- Half of the centre of a tricycle's pedalled front wheel. Two identical pieces meet at mid-plane and are clamped together.
- Datum: wheel axis and mid-plane.
- Crank: 10 mm rod with bends of 10 mm inside radius. The part must thread over them.
- Drive plate: 72 mm square and 4 mm thick, centred on the mid-plane. It has four 8.6 mm holes, 36 mm from the axis on its diagonals, and drives with 15 Nm.
- Tyre: foam, 190 mm bore, 34 mm wide at its seat, with 16 keyways 2.7 mm wide across the bore.
- Fork bearing: a ring face 25 to 30 mm across, 39.5 mm from mid-plane.
- Fork legs: inner faces 40 mm out. Keep 12 mm clear for fingers.
- Screws: four 4.2 x 38 mm tapping screws, with heads 8 mm across and 3.5 mm high.
- Sun and rain.
- 40,000 pieces a year.

Because the crank is already bent, the hub cannot fit the rod closely. Its passage is 27 mm wide at the outer end, and the drive plate does the centring. Four bosses enter the plate's holes and carry the torque.

I mould it in a UV-stabilised impact copolymer of PP, since plain PP turns brittle in the sun, with 2.5 mm walls and eight 1.8 mm ribs behind a domed face. The dome stands 26 mm out, 14 mm from the fork's legs. The hub goes on to 39 mm, where its end face meets the bearing with 0.5 mm of float.

Each piece carries half the tyre's seat, 192 mm across, and one 5 mm flange, so the tyre is trapped when the halves close. Sixteen keys 3.5 mm high drive it.

Two bosses have clearance holes with sunk screw heads and the other two have pilots. Put face to face with their clearance holes a quarter turn apart, the halves bring each clearance hole to a pilot, so one tool makes both halves and four tapping screws hold them. The plate also lets a half sit a quarter turn wrong. Clearance holes then face each other and the screws find nothing to bite, so look through the holes before driving them.

The part in FreeCAD (millimetres):

```python
"""Front dish. Half the wheel's centre: a domed face with its hub and half the rim. Four screws clamp two of them on the drive plate."""

import FreeCAD as App
import Part
from FreeCAD import Vector
from math import atan2, cos, hypot, radians, sin, tan

DRAFT = 0.6
DRIVE_W = 72
DRIVE_T = 4
DRIVE_R = 36
HUB_D, HUB_END = 32, 39
SCREW_CLEAR = 4.5
PILOT = 3.3
WALL, RIB, SPOKES = 2.5, 1.8, 8
FRONT_SEAT = 96
BEAD = 17
FLANGE = 5
RIM_KEYS, KEY_H, BOSS_D, HEAD_SEAT, HEAD_RECESS = 16, 3.5, 8.6, 21.5, 8.8
FRONT_DISH = 26
SLOPE = tan(radians(DRAFT))
BOSSES = [(DRIVE_R * cos(radians(45 + 90 * k)), DRIVE_R * sin(radians(45 + 90 * k))) for k in range(4)]
ORIGIN, X, Z = Vector(0, 0, 0), Vector(1, 0, 0), Vector(0, 0, 1)


def cones(points, r1, r2, z, height):  # their seams point along the ribs
    cone = Part.makeCone(r1, r2, height, Vector(0, 0, z)).rotated(ORIGIN, Z, 45)
    return [cone.translated(Vector(x, y, 0)) for x, y in points]


def drafted(length, width, height, up=True):  # block that narrows as it leaves the XY plane
    x, y, inset = length / 2, width / 2, height * SLOPE
    block = Part.makeWedge(-x, 0, -y, inset - y, inset - x, x, height, y, y - inset, x - inset)
    return block.rotated(ORIGIN, X, 90 if up else -90)


def polar(shape, start, count):
    return [shape.rotated(ORIGIN, Z, start + 360 / count * k) for k in range(count)]


def crown(start, end):  # midpoint of the arc that leaves start level and drops to end
    dx, drop = end[0] - start[0], start[1] - end[1]
    half = hypot(dx, drop) / 2
    return start[0] + half, start[1] - half * tan(atan2(drop, dx) / 2)


def domed(points):  # revolved profile, closed by a crown from its first point to its last
    top, middle, edge = [Vector(x, 0, z) for x, z in (points[0], crown(points[0], points[-1]), points[-1])]
    sides = Part.makePolygon([Vector(x, 0, z) for x, z in points])
    profile = Part.Wire(sides.Edges + [Part.Arc(edge, middle, top).toShape()])
    return Part.Face(profile).revolve(ORIGIN, Z, 360)


def rim_keys(play):  # they key the driven tyre to the rim
    key = drafted(KEY_H + 1.5, WALL + 2 * play, BEAD, up=False)
    key = key.translated(Vector(FRONT_SEAT + KEY_H + play - (KEY_H + 1.5) / 2, 0, BEAD))
    return polar(key, 180 / RIM_KEYS, RIM_KEYS)


def dish_cores():  # the hub's passage is wide enough to thread over the crank's bends; screw holes and pilots in turn
    return (
        cones([(0, 0)], HUB_D / 2 - WALL + HUB_END * SLOPE, HUB_D / 2 - WALL, 0, HUB_END)
        + cones(BOSSES[::2], SCREW_CLEAR / 2 + HEAD_SEAT * SLOPE, SCREW_CLEAR / 2, 0, HEAD_SEAT)
        + cones(BOSSES[1::2], PILOT / 2 + 0.1, PILOT / 2 - 0.1, 0, HEAD_SEAT + 1)
    )


seat, hub, lean = FRONT_SEAT, HUB_D / 2 + 0.3, BEAD * tan(radians(1))

top, edge = (hub, FRONT_DISH), (seat + FLANGE, BEAD + WALL)
part = domed([top, (HUB_D / 2, HUB_END), (0, HUB_END), (0, 0), (seat - lean - 0.8, 0), (seat - lean, 2), (seat, BEAD),
              (seat + FLANGE, BEAD), edge])
part = part.rotated(ORIGIN, Z, 180 / RIM_KEYS)  # the rim's seam lies under a key
part = part.fuse(rim_keys(0))

# hollow, with ribs and bosses
top, edge = (hub, FRONT_DISH - WALL), (seat - WALL - 2 * lean, BEAD + 0.8)
rib = drafted(seat, RIB, FRONT_DISH, up=False).translated(Vector(seat / 2 + hub / 2, 0, FRONT_DISH))
ribs = polar(rib, 0, SPOKES)
hollow = domed([top, (hub - lean, 0), (seat - WALL - lean, 0), edge])
hollow = hollow.cut(ribs)
hollow = hollow.cut(
    cones(BOSSES[::2], HEAD_RECESS / 2 + RIB, HEAD_RECESS / 2 + 2, HEAD_SEAT - WALL, FRONT_DISH - HEAD_SEAT + WALL)
)
part = part.cut(hollow)

# room for the drive plate
part = part.cut(drafted(DRIVE_W + 2, DRIVE_W + 2, DRIVE_T / 2))
part = part.fuse(cones(BOSSES, BOSS_D / 2 - FRONT_DISH * SLOPE, BOSS_D / 2, 0.1, FRONT_DISH - WALL))
# sunk screw heads
part = part.cut(cones(BOSSES[::2], HEAD_RECESS / 2, HEAD_RECESS / 2 + 0.2, HEAD_SEAT, FRONT_DISH - HEAD_SEAT))
part = part.cut(dish_cores())

result = part.removeSplitter()
Part.show(result)
```
